- Ties the edges of two robot covers together across their front seam, so that they can't spread.
- The covers are 1 mm stainless sheet, flat for 37 mm on each side of the seam, with a 0.4 mm gap.
- At each link's height, one M4 button-head screw holds each cover, 10 mm from the seam. The heads are 7.6 mm across and clamp the link too.
- Only handling loads. It is in plain view in a clean room and gets wiped.
- 800 a year.

The link is a flat strap with two eyes, 20 mm between centres, laser-cut from 0.8 mm stainless 304 like the covers it touches, so it neither rusts nor needs paint. Tumbling takes off the burr that a wiping cloth would catch.

Each eye is 9 mm across, 0.7 mm more than the screw head all round, so the head bears fully on it. The 4.5 mm holes are the normal clearance for M4 and take up the scatter of the covers. Between the eyes the strap narrows to 4 mm; 4 x 0.8 = 3.2 mm² is ample for handling loads. There is nothing to bend or tap.

CAD program (build123d, mm):

```python
"""Seam link."""

from build123d import *

CLEARANCE = {2.5: 2.9, 3: 3.4, 4: 4.5, 5: 5.5, 6: 6.6}  # ISO 273, medium


def across_y(*points):
    return [(side * x, y) for x, y in points for side in (-1, 1)]


SEAM_X = 10  # cover screws, from the seam
SEAM_LINK_T = 0.8
SEAM_LINK_EYE = 9
SEAM_LINK_WAIST = 4

with BuildPart() as link:
    with BuildSketch():
        Rectangle(2 * SEAM_X, SEAM_LINK_WAIST)
        with Locations(*across_y((SEAM_X, 0))):
            Circle(SEAM_LINK_EYE / 2)
            Circle(CLEARANCE[4] / 2, mode=Mode.SUBTRACT)
    extrude(amount=SEAM_LINK_T)

result = link.part
```
